This is the inner half of an oil-filled wheel gearbox, bolted to the side of a robot's drive module. The datum is the output axis at the joint with the cover; y is up, z points to the wheel.

Bearings, all with their outer side at z -18:
- output 52 x 15 at (0, 0)
- lay shaft 35 x 11 at (-47.06, -63.70)
- pinion 28 x 8 at (0, -84), with a 22 x 7 seal from z -34 to -27

A gear 87 across turns on the lay shaft from z -15 to -3. It meshes with the pinion's teeth, 20 across from z -16 to -2. The output gear, 135 across, turns on the cover's side from z 0 to 20, so the case must be open beneath it. The module's face is at z -69. There a 50 mm motor spigot enters by 4 round the pinion's axis, with a 30 mm coupling reaching z -41. M8 bolts pass at (-102, -52), (68, -52), (-43, -122) and (43, -114).

Above y -34, stay outside z -62, and above y 20 outside z -53, where a bracket's screw heads stand out from the chassis. The output bearing takes 2.5 kN from the wheel and up to 1.4 kN from the gear. Outdoor use, 160 a year.

Three shafts at different depths, an oil room and a mounting foot make a shape that would waste most of a solid block. At 160 a year a sand casting in A356 suits it, with draft on all walls.

Gear mesh depends on the shaft distances, so the joint face, all three bearing seats and two 5 mm dowel holes are milled in one set-up. The seats are 0.2 deeper than the bearings, for end play.

The room keeps about 3 mm round the 87 mm gear, and its floor is 5 thick. Ribs run from the output seat to the drum's edge and to the upper bolt bosses, to carry the wheel's load into the bolts. The bosses reach back to the mounting face, so the M8 bolts clamp solid metal.

A 50 mm recess takes the motor's spigot, and a pocket behind it clears the coupling. Nine M5 threads round the rim hold the cover.

CAD program (CadQuery, mm):

```python
"""Gear case."""

import cadquery as cq
from math import acos, atan2, cos, degrees, radians, sin, tan


def polar(r, angle, about=(0, 0)):
    return (about[0] + r * cos(radians(angle)), about[1] + r * sin(radians(angle)))


SIDES = (-1, 1)
PITCH = {3: 0.5, 4: 0.7, 5: 0.8, 6: 1, 8: 1.25, 10: 1.5, 20: 1.5}
TAP_DRILL = {3: 2.5, 4: 3.3, 5: 4.2, 6: 5, 8: 6.8, 10: 8.5}
CLEAR = {3: 3.4, 4: 4.5, 5: 5.5, 6: 6.6, 8: 9, 10: 11}
BEARINGS = {6001: (12, 28, 8, 17.1), 6202: (15, 35, 11, 21.4), 6205: (25, 52, 15, 33.6), 6206: (30, 62, 16, 40.3)}  # bore, outside, width, inner ring
END_PLAY = 0.2
LEAD_IN = 0.5
SEAT_LEAD_IN = 1
DRAFT = 1.5
STOCK = 2.5
DOWEL_D = 5
DOWEL_DEEP = 10
HELIX = 15
INPUT_TEETH, LAY_GEAR_TEETH = (1, 17, HELIX, -16, -2), (1, 82, -HELIX, -15, -3)  # module, teeth, helix, from, to
LAY_TEETH, OUTPUT_TEETH = (1.5, 17, -HELIX, -3, 22), (1.5, 85, HELIX, 0, 20)


def pitch_d(teeth):
    return teeth[0] * teeth[1] / cos(radians(HELIX))


STAGE_1, STAGE_2 = (pitch_d(INPUT_TEETH) + pitch_d(LAY_GEAR_TEETH)) / 2, (pitch_d(LAY_TEETH) + pitch_d(OUTPUT_TEETH)) / 2
MOTOR_DROP = 84
MOTOR_AT = (0, -MOTOR_DROP)
LAY_AT = polar(STAGE_2, 270 - degrees(acos((STAGE_2**2 + MOTOR_DROP**2 - STAGE_1**2) / (2 * STAGE_2 * MOTOR_DROP))))
DRUM_R = 92
DRUM_BACK = -22
CASE_FLOOR = -17
LOBE_R, FOOT, MOUNT_Z, PILOT_D = 62, (113, 86), -69, 50
CASE_BOLTS = [(-102, 32), (68, 32), (-43, -38), (43, -30)]  # about the motor's axis; they go from outside through cover and case into the module
CASE_NOTCHES = (25, 90, 155)
CASE_SCREWS = [*(polar(84.5, a) for a in (-20, *CASE_NOTCHES)), *(polar(55, a, LAY_AT) for a in (135, 197, 240)), (2, -120), (47, -86)]
CASE_DOWELS = [polar(84.5, 57), (22, -119)]
CASE_SEATS = [((0, 0), 6205, -33), (LAY_AT, 6202, -29), (MOTOR_AT, 6001, -26)]  # place, bearing, its inner face
INPUT_SEAL = (12, 22, 7, -34)
ORIGIN = [(0, 0)]


def rod(d, z0, z1, at=ORIGIN):
    return cq.Workplane("XY", origin=(0, 0, z0)).pushPoints(at).circle(d / 2).extrude(z1 - z0)


def cone(d0, d1, z0, z1, at=ORIGIN):
    form = cq.Solid.makeCone(d0 / 2, d1 / 2, abs(z1 - z0), cq.Vector(0, 0, z0), cq.Vector(0, 0, z1 - z0))
    return cq.Workplane("XY").pushPoints(at).eachpoint(lambda place: form.moved(place))


def boss(d, z0, z1, at=ORIGIN, draft=2):
    """A cast boss or pocket, d across at its root z0."""
    return cone(d, d - 2 * abs(z1 - z0) * tan(radians(draft)), z0, z1, at)


def drill_depth(d, depth):
    return depth + 2 * PITCH[d]


def tapped(d, z0, z1, at):
    """Blind holes, threaded from the face z0 to z1."""
    way = 1 if z1 > z0 else -1
    return rod(TAP_DRILL[d], z0, z0 + way * drill_depth(d, abs(z1 - z0)), at).union(rod(d, z0, z1, at))


def rounded(w, l, r):
    return cq.Sketch().rect(w, l).vertices().fillet(r).reset()


def drafted(outline, z0, z1, draft=2):
    """A cast body or room that has this outline at its root z0."""
    form = cq.Solid.extrudeLinear(outline, cq.Vector(0, 0, z1 - z0), draft)
    return cq.Workplane(obj=form).translate((0, 0, z0))


def rib(a, b, root, top_a, top_b, t=6):
    """A cast rib that stands on the plane z = root, from a to b."""
    across = cq.Vector(a[1] - b[1], b[0] - a[0], 0).normalized()
    end_a, end_b = (
        [
            cq.Vector(*end, z) + across * (s * (t / 2 - abs(z - root) * tan(radians(2))))
            for z, s in ((root, -1), (root, 1), (top, 1), (top, -1))
        ]
        for end, top in ((a, top_a), (b, top_b))
    )
    sides = [[end_a[i - 1], end_a[i], end_b[i], end_b[i - 1]] for i in range(4)]
    faces = [cq.Face.makeFromWires(cq.Wire.makePolygon(points, close=True)) for points in (end_a, end_b, *sides)]
    return cq.Workplane(obj=cq.Solid.makeSolid(cq.Shell.makeShell(faces)))


def lead_in(d, z, way, at=ORIGIN, size=SEAT_LEAD_IN):
    """The chamfer at the mouth z of a bore that runs this way along Z."""
    return cone(d + 2 * size, d, z, z + way * size, at)


CASE_BOSSES = [(x, y - MOTOR_DROP) for x, y in CASE_BOLTS]


def turned(place, angle):
    return cq.Location((*place, 0), (0, 0, 1), angle)


def case_outline():
    outline = (
        cq.Sketch()
        .push([turned((0, 0), 250)]).circle(DRUM_R).reset()
        .push([LAY_AT]).circle(LOBE_R).reset()
        .push([MOTOR_AT]).face(rounded(*FOOT, 13)).reset()
        .push([turned(place, turn) for place, turn in zip(CASE_BOSSES, (0, 180, 90))]).circle(12.5).reset()
        .clean()
    )
    face = outline.faces().val()
    return face.fillet2D(8, kinks(face))


def kinks(face):
    """The sharp corners of an outline."""
    corners = []
    for vertex in face.Vertices():
        ways = [edge.tangentAt(t) for edge in face.Edges() for t in (0, 1) if (edge.positionAt(t) - vertex.Center()).Length < 1e-4]
        if abs(ways[0].dot(ways[1])) < 0.9999:
            corners.append(vertex)
    return corners


def lobed(*radii):
    """An outline round the three shafts."""
    lobes = cq.Sketch().polygon([(0, 0), LAY_AT, MOTOR_AT, (0, 0)])
    for place, r in zip(((0, 0), LAY_AT, MOTOR_AT), radii):
        lobes = lobes.push([turned(place, 90 if place[1] else 250)]).circle(r).reset()
    face = lobes.clean().faces().val()
    return face.fillet2D(5, kinks(face))


def gear_case_casting():
    foot = MOUNT_Z - STOCK
    casting = (
        drafted(case_outline(), STOCK, DRUM_BACK, draft=DRAFT)
        .faces("<Z").edges().fillet(2)
        .union(boss(68, DRUM_BACK, -41, draft=5))
        .union(boss(49, DRUM_BACK, -37, [LAY_AT], draft=5))
        .union(boss(68, DRUM_BACK, foot, [MOTOR_AT], draft=DRAFT))
        .union(boss(19, DRUM_BACK, foot, CASE_BOSSES, draft=DRAFT))
    )
    for (x, y), place in zip(CASE_BOLTS, CASE_BOSSES):
        casting = casting.union(rib(polar(26, degrees(atan2(y, x)), MOTOR_AT), place, DRUM_BACK, foot, foot, 10))
    for angle in (-5, 57, 123, 185):
        casting = casting.union(rib(polar(28, angle), polar(84, angle), DRUM_BACK, -38, DRUM_BACK - 1))
    for s, place in zip(SIDES, CASE_BOSSES):
        casting = casting.union(rib((s * 22, -8), place, DRUM_BACK, -36, -62, 8))
    casting = (
        casting
        .cut(drafted(lobed(74, 47, 18), STOCK, CASE_FLOOR))
        .cut(boss(44, CASE_FLOOR, -35))
        .faces("|Z").filter(lambda face: abs(face.Center().z - CASE_FLOOR) < 0.01).edges().fillet(2)
        .cut(boss(44, foot, -38, [MOTOR_AT]))
    )
    root, tip = (rounded(30 - 2 * lean, 16 - 2 * lean, 4 - lean) for lean in (0, 0.4))
    notch = (
        cq.Workplane("XY", origin=(DRUM_R + 2, 0, DRUM_BACK - 1))
        .placeSketch(root, tip.moved(cq.Location((0, 0, -13 - (DRUM_BACK - 1)))))
        .loft(ruled=True)
    )
    for angle in CASE_NOTCHES:
        casting = casting.cut(notch.rotate((0, 0, 0), (0, 0, 1), angle))
    return casting


case = gear_case_casting().intersect(
    cq.Workplane("XY", origin=(0, 0, MOUNT_Z)).box(400, 400, -MOUNT_Z, centered=(True, True, False))
)
for place, size, z in CASE_SEATS:
    case = case.cut(rod(BEARINGS[size][1], z - END_PLAY, 0, [place]))
    case = case.cut(lead_in(BEARINGS[size][1], CASE_FLOOR, -1, [place]))
case = (
    case
    .cut(rod(26, -31, 0, [LAY_AT]))
    .cut(rod(INPUT_SEAL[1], INPUT_SEAL[3], 0, [MOTOR_AT]))
    .cut(lead_in(INPUT_SEAL[1], CASE_SEATS[2][2] - END_PLAY, -1, [MOTOR_AT], LEAD_IN))
    .cut(rod(14, MOUNT_Z, 0, [MOTOR_AT]))
    .cut(rod(PILOT_D, MOUNT_Z, MOUNT_Z + 6, [MOTOR_AT]))
    .cut(lead_in(PILOT_D, MOUNT_Z, 1, [MOTOR_AT], LEAD_IN))
    .cut(tapped(5, 0, -15, CASE_SCREWS))
    .cut(rod(DOWEL_D, -DOWEL_DEEP, 0, CASE_DOWELS))
    .cut(rod(DOWEL_D - 0.2, -DOWEL_DEEP - 2, 0, CASE_DOWELS))
    .cut(lead_in(DOWEL_D, 0, -1, CASE_DOWELS, LEAD_IN))
    .cut(rod(CLEAR[8], MOUNT_Z, 0, CASE_BOSSES))
)

result = case
```
